Three servo motors drive a robot's wrist from behind its forearm. This part holds them there.
- Datum: the wrist's roll axis where it meets the forearm's flat tail face; heights up, depths backward.
- The tail has eight M8 threads at heights ±102 and ±230, 76 to each side, and two 8 mm dowels at height 166, 74 to the left seen from behind, and diagonally opposite. Each dowel hole, in the tail and in this part, may lie 0.02 off its place.
- Motors: 126 square, 11 kg, pilot 110, four M8 on 130, shafts forward. Heights 205, 0 and −205; faces at depths 20, 150 and 65.
- The lower motor's belt, a loop 79 wide, runs up to the middle axis at depths 19.5 to 44.5. The upper one's runs ahead of the tail face, by 0.5. The pulleys' flanges let each belt wander 1 either way.
- With the motors on, fitters must reach a tensioner halfway along each belt from behind.
- Dusty, hosed hall. 400 a year, no dies.

Separate brackets would each add their own error to the belt centres. One casting lets all three motor seats be bored in a single clamping, 205 apart, so I use A356 in a sand mould.

A foot plate 16 thick lies on the tail. From it rise three hollow bosses, 126 square like the motors and cored to 100, which leaves walls of 13, or 8 beside the motors' pilots, and solid corners for the screws. The middle motor loads its boss with only 11 × 9.81 × 0.25 = 27 N m.

The lower belt runs behind the tail face, so a tunnel joins the lower and middle bosses. It is 88 wide and 48 deep inside, 4.5 clear of the belt on each side. Two windows, 46 by 86, open onto the tensioners and have M5 threads for lids.

The upper belt passes only 0.5 ahead of the tail face and can wander 1, so it could rub on a flat foot plate. The plate's underside therefore has a milled pocket 3 deep from the upper boss's core to the middle one's. That leaves 0.5 + 3 − 1 = 2.5. The pocket is 88 wide, like the tunnel, and cuts into the ends of the upper motor's two lower threads. These keep 20 − 3 = 17 whole, over twice their diameter.

The dowel holes are reamed to 8.1 H7, so that every carrier slides on and off its dowels. The spacings in carrier and tail can differ by 4 × 0.02 = 0.08. Holes only 0.03 over size would leave 8.03 − 8.015 = 0.015 at the tightest fit, and some carriers wouldn't go on; these leave at least 8.1 − 8.015 = 0.085. The middle motor may then sit (8.115 − 8.006) / 2 + 2 × 0.02 = 0.095 off its axis. The tensioners take up such an error on the other two, but the middle motor's stiff jaw coupling allows only some 0.04. So before the eight tail screws are tightened, the carrier must be shifted until a dial gauge on the wrist's shaft shows the middle pilot bore centred within 0.02. The dowel holes give at least 0.085 / 2 = 0.0425 each way for that, and their own errors use up no more than 2 × 0.02 = 0.04.

The model, in CadQuery:

```python
"""Motor carrier. From the brief's datum, X is height, Y runs to the left seen from behind, and Z is depth: FORE here looks up, UP backward and DOWN at the tail."""

import math
import cadquery as cq

PITCH = {3: 0.5, 4: 0.7, 5: 0.8, 6: 1, 8: 1.25, 10: 1.5, 12: 1.75, 16: 2, 20: 2.5, 24: 3}  # ISO 261 coarse threads
CLEAR = {3: 3.4, 4: 4.5, 5: 5.5, 6: 6.6, 8: 9, 10: 11, 12: 13.5, 16: 17.5, 20: 22, 24: 25}  # ISO 273 clearance holes
STOCK = 4  # left on castings wherever they are machined
PLAY = 0.04  # the motors' pilots come to size, so their bores are so much wider


def polar(radius, angle):
    return radius * math.cos(math.radians(angle)), radius * math.sin(math.radians(angle))


def circle_of(d, count, start=0.0):
    return [polar(d / 2, start + 360 * k / count) for k in range(count)]


MOTOR_PILOT, MOTOR_CIRCLE = 110, 130
TAIL_SCREWS = [(u, side * 76) for u in (-230, -102, 102, 230) for side in (1, -1)]
TAIL_DOWELS = [(166, 74), (-166, -74)]
DOWEL_SLIP = 0.1  # the dowel holes are reamed so much over size, as their spacings here and in the tail can differ by 0.08
MOTOR_PITCH, SPACER_L = 205, 45
WRIST_MOTOR_AT = {"A4": (MOTOR_PITCH, 20), "A5": (-MOTOR_PITCH, 20 + SPACER_L), "A6": (0, 150)}  # the upper, lower and middle motor, named after the wrist axes that they drive: height, and how far the face stands behind the tail
CARRIER_SIZE, CARRIER_T, CARRIER_BOSS = (562, 178, 34), 16, 126
BELT_TUNNEL, TUNNEL_WALL = (88, 48), 14  # width and height of the A5 belt's way between two bosses
BELT_POCKET = 3  # milled so deep into the underside, as wide as the tunnel, to keep the plate clear of the A4 belt
BELT_WINDOWS = {"A4": (MOTOR_PITCH / 2, CARRIER_T), "A5": (-MOTOR_PITCH / 2, BELT_TUNNEL[1] + TUNNEL_WALL)}  # through them each belt is led on, tensioned and measured
BELT_WINDOW = (46, 86, 8)
WINDOW_SCREWS = [(0, -51), (0, 51)]
DRAFT = math.tan(math.radians(1.5))


def panel(w, h, radius):
    return cq.Sketch().rect(w, h).vertices().fillet(radius)


def spin(profile):
    """Revolves corners (radius, z) about Z."""
    return cq.Workplane("XZ").polyline(profile).close().revolve(360, (0, 0), (0, 1))


def drilled(d, depth):
    r = d / 2
    return spin([(0, 0), (r, 0), (r, -depth), (0, -depth - 0.6 * r)])


def tapped(size, depth):
    """A tapped hole, drilled three pitches deeper than the thread."""
    pitch = PITCH[size]
    r = round(size - pitch + 0.01, 1) / 2
    end = depth + 3 * pitch
    return spin([(0, 0), (size / 2, 0), (size / 2, -depth), (r, -depth), (r, -end), (0, -end - 0.6 * r)])


# the casting
carrier = (
    cq.Workplane("XY", origin=(0, 0, -STOCK))
    .placeSketch(panel(*CARRIER_SIZE))
    .extrude(CARRIER_T + STOCK, taper=3)
)
for u, back in WRIST_MOTOR_AT.values():
    grown = back * DRAFT
    foot = CARRIER_BOSS + 2 * grown
    boss = (
        cq.Workplane("XY", origin=(u, 0, STOCK))
        .placeSketch(panel(foot, foot, 16 + grown))
        .extrude(back, taper=1.5)
    )
    carrier = (
        carrier.union(boss)
        .edges(cq.selectors.BoxSelector(
            (u - 72, -72, CARRIER_T - 0.1), (u + 72, 72, CARRIER_T + 0.1), boundingbox=True
        ))
        .fillet(3)
    )

wide, high = BELT_TUNNEL[0] + 2 * TUNNEL_WALL, BELT_TUNNEL[1] + TUNNEL_WALL
carrier = carrier.union(
    cq.Workplane("XY", origin=(-MOTOR_PITCH / 2, 0, 0))
    .rect(MOTOR_PITCH + 2 * high * DRAFT, wide + 2 * high * DRAFT)
    .workplane(offset=high)
    .rect(MOTOR_PITCH, wide)
    .loft(ruled=True)
)

# the room for motors and belts
carrier = carrier.cut(
    cq.Workplane("XY", origin=(0, 0, -30))
    .pushPoints([(u, 0) for u, back in WRIST_MOTOR_AT.values()])
    .circle(50)
    .extrude(210)
)
carrier = carrier.cut(
    cq.Workplane("XY", origin=(-MOTOR_PITCH / 2, 0, -30))
    .rect(MOTOR_PITCH, BELT_TUNNEL[0])
    .extrude(BELT_TUNNEL[1] + 30)
)
for u, back in BELT_WINDOWS.values():
    carrier = carrier.cut(
        cq.Workplane("XY", origin=(u, 0, -30)).placeSketch(panel(*BELT_WINDOW)).extrude(back + 55)
    )

# the underside
carrier = carrier.cut(cq.Workplane("XY").rect(900, 900).extrude(-2 * STOCK))
carrier = carrier.cut(
    cq.Workplane("XY", origin=(MOTOR_PITCH / 2, 0, 0)).rect(MOTOR_PITCH, BELT_TUNNEL[0]).extrude(BELT_POCKET)
)

# the motors' seats: a round face, and a bore with a lead-in chamfer
r = (MOTOR_PILOT + PLAY) / 2
seat = spin([(0, -5), (r, -5), (r, -1), (r + 1, 0), (85, 0), (85, 6), (0, 6)])
for u, back in WRIST_MOTOR_AT.values():
    carrier = carrier.cut(seat.translate((u, 0, back)))

# holes
carrier = carrier.cut(
    cq.Workplane("XY", origin=(0, 0, CARRIER_T)).pushPoints(TAIL_SCREWS).circle(CLEAR[8] / 2).extrude(-24)
)
dowel = drilled(8 + DOWEL_SLIP, 11).rotate((0, 0, 0), (1, 0, 0), 180)
for x, y in TAIL_DOWELS:
    carrier = carrier.cut(dowel.translate((x, y, 0)))
for u, back in BELT_WINDOWS.values():
    for x, y in WINDOW_SCREWS:
        carrier = carrier.cut(tapped(5, 11).translate((u + x, y, back)))
for axis, (u, back) in WRIST_MOTOR_AT.items():
    for x, y in circle_of(MOTOR_CIRCLE, 4, 45):
        carrier = carrier.cut(tapped(8, 23 if axis == "A4" else 16).translate((u + x, y, back)))

result = carrier
```
